- Stops an encoder's body from turning while the shaft that carries it moves along its axis.
- Datum: motor axis and the housing's rear face.
- Encoder: 35 mm diameter, with two bosses of 5 mm, 14.5 mm either side of the axis on x, tapped M2.5. They stand 1.2 mm proud of its front, and their faces are 3.2 mm behind the datum.
- Housing: two M3 threads on y, 24 mm either side of the axis, inside a collar of 29.3 mm radius. Its 35 mm bearing bore is open at the rear face.
- A 10 mm shaft turns through the middle.
- Axial movement: up to 0.7 mm either way, with no more than 10 N on the encoder's bearings.
- Stiff in rotation, at least 200 Nm a radian, and no play.
- The encoder's angle must be adjustable by 5° either way at assembly.
- Dry, 0 to 40 °C outside the motor; 20,000 a year.

Soft along the axis and stiff around it calls for a thin flat ring, held at four points crosswise: bosses on x, feet on y. Between them the ring bends out of its plane easily, but in its plane it is as stiff as sheet. It is 35 mm outside, 22 mm inside and 0.2 mm thick. I estimate under 7 N at 0.7 mm and 400 Nm a radian, both to be tested.

Spring steel 301 takes the repeated bending. The plate is blanked from hard strip with its wings along the grain, so the joggles do not crack, and bent in the same tool.

Two wings, 14 mm wide, step 3 mm forward to the housing and end 27.5 mm from the axis, inside the collar. The step also makes room for the M2.5 heads. They stop 0.5 mm short of the housing's rear face, and at 0.7 mm of travel dip 0.2 mm into its open bore, which they clear by 0.7 mm at the side. Slots 8 mm long in the feet let the M3 screws shift 2.5 mm either way, which is 5.9° at 24 mm.

The part in CadQuery (millimetres):

```python
"""Torque plate. Origin on the encoder's bosses. Slots in its feet let the commutation angle be set.

Bosses and feet stand crosswise, so the ring between them is a gimbal: 400 N m a radian against turning, and under 7 N for 0.7 mm either way along the shaft."""

import cadquery as cq

ENCODER_D = 35
ENCODER_PCD = 29
STRIP_T, STRIP_R, STRIP_STEP = 0.2, 0.8, 3
WING_W, WING_BEND, WING_END, WING_SCREW, WING_SLOT, STRIP_BORE = 14, 18, 27.5, 24, 8, 22
WING_CORNER_R = 2
CLEAR = {2.5: 2.9, 3: 3.4, 4: 4.5}
WING_SCREWS = [(0, WING_SCREW), (0, -WING_SCREW)]
ENCODER_SCREWS = [(ENCODER_PCD / 2, 0), (-ENCODER_PCD / 2, 0)]

t, r, top = STRIP_T, STRIP_R, STRIP_STEP + STRIP_T
half = (
    cq.Workplane("YZ")
    .moveTo(0, 0)
    .lineTo(WING_BEND, 0)
    .tangentArcPoint((r + t, r + t))
    .lineTo(WING_BEND + r + t, top - t - r)
    .tangentArcPoint((r, r))
    .lineTo(WING_END, top - t)
    .lineTo(WING_END, top)
    .lineTo(WING_BEND + 2 * r + t, top)
    .tangentArcPoint((-r - t, -r - t))
    .lineTo(WING_BEND + r, r + t)
    .tangentArcPoint((-r, -r))
    .lineTo(0, t)
    .close()
    .extrude(ENCODER_D, both=True)
)
strip = half.mirror("XZ", union=True)

wings = cq.Workplane("XY").rect(WING_W, 2 * WING_END).extrude(top).edges("|Z").fillet(WING_CORNER_R)
plan = (
    cq.Workplane("XY")
    .circle(ENCODER_D / 2)
    .extrude(top)
    .union(wings)
    .pushPoints([(0, 0)])
    .circle(STRIP_BORE / 2)
    .cutBlind(top)
    .pushPoints(ENCODER_SCREWS)
    .circle(CLEAR[2.5] / 2)
    .cutBlind(top)
    .pushPoints(WING_SCREWS)
    .slot2D(WING_SLOT, CLEAR[3])
    .cutBlind(top)
)

result = strip.intersect(plan)
```
